Needed: 3,000 a year of the front jaw for wafer tweezers. It clamps the patterned face of a silicon wafer against a flat blade, and users replace it when scratched.

Positions are x, back from the blade's front edge, and depth from the inner face of the jaw's own leg.

- Wafers are 100 to 150 mm across. On the centreline the rim stops at x = 9.3 for the smallest and 8.9 for the largest.
- It may touch the front only within 3 mm of the rim, over a width of 35 mm at most.
- Contact lies 2.3 mm inboard of the leg's inner face, with a force of 4.4 N.
- Two pegs on the blade, 3.5 mm across at x = 10 and 20.5 mm apart, must pass into this jaw freely.
- The leg reaches in from x = 51 to 15, 5.7 mm wide narrowing to 4.1, 2.0 mm thick thinning to 1.1, tapped M2.5 at x = 20.5 and 46.5. The screws are ISO 2009 M2.5 x 4, slotted countersunk, with heads 4.7 mm across.
- No metal or abrasive filler; wiped with isopropanol.

The 3 mm contact band decides the shape. Over a 30 mm head, the rim of a 100 mm wafer falls back 2.3 mm, so a straight lip set 2 mm in at the middle would run off it at the ends. The lip is an arc of 52 mm radius with a rounded crest, 2.3 mm inboard of the leg. It lands 1.6 to 2.3 mm inside the rim for every size. Behind it the inner face sweeps back to the leg's level, clear of the wafer.

Two drafted 5 mm through holes leave about 0.7 mm around each peg. The outer face slopes and then bevels down to a concave nose, with a small upright land in place of a sharp edge.

I injection mould it in unfilled copolyester, which bears isopropanol. Ejectors push on the outer face, so their marks stay off the lip. The rearmost, 2.5 mm across, is at x = 41, between the screws and 1.8 mm clear of the rear one's seat. Behind that screw, at x = 50, its pin would cut 0.2 mm into the seat and run 0.4 mm past the stem's end, into the mould's wall. The 8 mm stem has a channel with 3 degrees of draft that fits over the leg, and two countersunk holes for the screws.

The part in build123d (millimetres):

```python
"""Upper paddle."""

from math import radians, sqrt, tan
from build123d import *

LENGTH, TIP_X = 150, 15
GRIP_T = 2
LEG_PLAN = [(TIP_X, 2, 1.9), (52, 2.8, 300), (81, 4.7, 200), (110, 4.2, 400), (LENGTH, 5.1, 4.9)]  # x, half width, radius
TIP_T = 1.1  # inside the paddle's stem the tang tapers to this
THREAD_D = 2.5
HEAD_H = 1.5
CLEAR_D, SINK_D = 2.7, 4.9
SCREW_X = (20.5, 46.5)
PADDLE_W, SHOULDER_R, CORNER_R, EDGE_R = 30, 8, 0.5, 0.3
STEM_END, STEM_W, STEM_T = 51, 8, 4
DRAFT = 1
CHANNEL_PLAY, CHANNEL_DRAFT, CHANNEL_R = 0.1, 3, 0.3  # play beside the tang and radius, both at the floor
PEG_X, PEG_PITCH = 10, 20.5
UPPER_BACK, UPPER_CROWN_X = 20.5, 28
CREASE, BEVEL = (14.5, 3.3), (8.2, 2.2)  # x, z of the two creases across the outer face
NOSE_X, NOSE_R = 3, 50  # the radius of a SEMI M1 wafer of 100
NOSE_T, NOSE_LAND, NOSE_ANGLE = 0.8, 0.6, 72  # a steep facet follows the arc and leaves an even land
LIP_DROP, SWEEP_L = 2.3, 14
LIP_R, LIP_W, LIP_LEAD = 52, 1, 0.15  # the lip's round crest lands within 2.5 of the wafer's rim
PEG_HOLE_D = 5
MARKS, MARK_DEPTH = [(10.5, 4), (33.5, 4), (41, 2.5)], 0.1  # ejector marks: x, diameter
UPPER_SEATS = (3.7, STEM_T)  # z of the screws' tops
TAPER = tan(radians(DRAFT))
TANG_SLOPE = (GRIP_T - TIP_T) / (STEM_END - TIP_X)
PEGS = [(PEG_X, -PEG_PITCH / 2), (PEG_X, PEG_PITCH / 2)]
NOSE_CENTRE = NOSE_X - sqrt(NOSE_R**2 - (PADDLE_W / 2) ** 2)
REACH = 40  # extent of the cutting bodies


def leg_plan():
    with BuildSketch() as plan:
        Polygon(*[(x, -y) for x, y, _ in LEG_PLAN], *[(x, y) for x, y, _ in LEG_PLAN[::-1]], align=None)
        for x, y, radius in LEG_PLAN:
            fillet([v for v in plan.vertices() if abs(v.X - x) + abs(abs(v.Y) - y) < 0.001], radius)
    return plan.sketch


def paddle_plan(back):
    with BuildSketch() as plan:
        half = [(0, PADDLE_W / 2), (back, PADDLE_W / 2), (back, STEM_W / 2), (STEM_END, STEM_W / 2)]
        Polygon(*[(x, -y) for x, y in half], *half[::-1], align=None)
        _, shoulder, end = plan.vertices().group_by(Axis.X)
        fillet([v for v in shoulder if abs(v.Y) < STEM_W], SHOULDER_R)
        fillet([v for v in shoulder if abs(v.Y) > STEM_W] + end, CORNER_R)
    return plan.sketch


def outer_rim(body, front=0):
    """The edges between a body's outer face and its drafted walls, behind x = front."""
    outer, walls = [], []
    for face in body.faces():
        rise = face.normal_at().Z
        (outer if rise > 0.5 else walls if rise > 0 else []).extend(face.edges())
    return [edge for edge in outer if edge in walls and edge.center().X > front]


def channel():
    """The drafted seat in which the leg's tang lies flush."""
    with BuildPart() as seat:
        with BuildSketch(Plane.XY.offset(-STEM_T)):
            add(leg_plan())
            offset(amount=CHANNEL_PLAY + (STEM_T + GRIP_T) * tan(radians(CHANNEL_DRAFT)))
        extrude(amount=STEM_T + GRIP_T, taper=CHANNEL_DRAFT)
        split(bisect_by=Plane((TIP_X, 0, TIP_T), z_dir=(TANG_SLOPE, 0, -1)))
        fillet(outer_rim(seat), CHANNEL_R)
    return seat.part


def screw_hole(top):
    """Clearance hole and 90 degree seat for a screw whose top lies at this height."""
    apex = top - HEAD_H - THREAD_D / 2
    with BuildPart() as hole:
        with BuildSketch(Plane.XZ):
            Polygon((0, 0), (CLEAR_D / 2, 0), (CLEAR_D / 2, apex + CLEAR_D / 2), (SINK_D / 2, apex + SINK_D / 2),
                    (SINK_D / 2, STEM_T), (0, STEM_T), align=None)
        revolve(axis=Axis.Z)
    return hole.part


def under_nose():
    """The room on the upper paddle's inner side: a round lip about the axis of the nose's arc, then a sweep up to the leg's face."""
    front, crest, sweep_end = (NOSE_R, LIP_LEAD - LIP_DROP), Vector(LIP_R, -LIP_DROP), Vector(NOSE_R + SWEEP_L, 0)
    lip_end = crest + (sweep_end - crest).normalized() * LIP_W
    with BuildPart() as room:
        with BuildSketch(Plane.XZ):
            with BuildLine():
                TangentArc(sweep_end, lip_end, tangent=(-1, 0))
                TangentArc(crest, lip_end, tangent=(1, 0))
                TangentArc(crest, front, tangent=(-1, 0))
                Polyline(front, (0, LIP_LEAD - LIP_DROP), (0, -REACH), (LENGTH, -REACH), (LENGTH, 0), sweep_end)
            make_face()
        revolve(axis=Axis.Z)
    return Pos(NOSE_CENTRE, 0) * Rot(0, 0, 180) * room.part


with BuildPart() as paddle:
    with BuildSketch(Plane.XY.offset(-LIP_DROP - LIP_LEAD)):
        add(paddle_plan(UPPER_BACK))
        with Locations((NOSE_CENTRE, 0)):
            Circle(NOSE_R, mode=Mode.SUBTRACT)
    extrude(amount=LIP_LEAD + LIP_DROP + STEM_T, taper=DRAFT)
    with BuildSketch(Plane.XZ):  # crown, slope and bevel
        with BuildLine():
            TangentArc((UPPER_CROWN_X, STEM_T), CREASE, tangent=(-1, 0))
            Polyline(CREASE, BEVEL, (NOSE_X, NOSE_T - LIP_DROP), (NOSE_X, STEM_T), (UPPER_CROWN_X, STEM_T))
        make_face()
    extrude(amount=REACH, both=True, mode=Mode.SUBTRACT)
    fillet(outer_rim(paddle, BEVEL[0]), EDGE_R)
    with Locations((NOSE_CENTRE, 0, NOSE_LAND - LIP_DROP)):  # facet along the arc
        Cone(NOSE_R, NOSE_R + STEM_T / tan(radians(NOSE_ANGLE)), STEM_T, rotation=(0, 0, 180),
             align=(Align.CENTER, Align.CENTER, Align.MIN), mode=Mode.SUBTRACT)
    add([under_nose(), channel()], mode=Mode.SUBTRACT)
    with Locations(PEGS):  # drafted holes for the pegs
        Cone(PEG_HOLE_D / 2 - STEM_T * TAPER, PEG_HOLE_D / 2 + STEM_T * TAPER, 2 * STEM_T, mode=Mode.SUBTRACT)
    add([Pos(x, 0) * screw_hole(top) for x, top in zip(SCREW_X, UPPER_SEATS)], mode=Mode.SUBTRACT)
    for x, d in MARKS:
        spot, normal = paddle.part.find_intersection_points(Axis((x, 0, REACH), (0, 0, -1)))[0]
        with BuildSketch(Plane(spot - (0, 0, MARK_DEPTH), z_dir=normal)):
            Circle(d / 2)
        extrude(amount=STEM_T, dir=(0, 0, 1), mode=Mode.SUBTRACT)

result = paddle.part
```
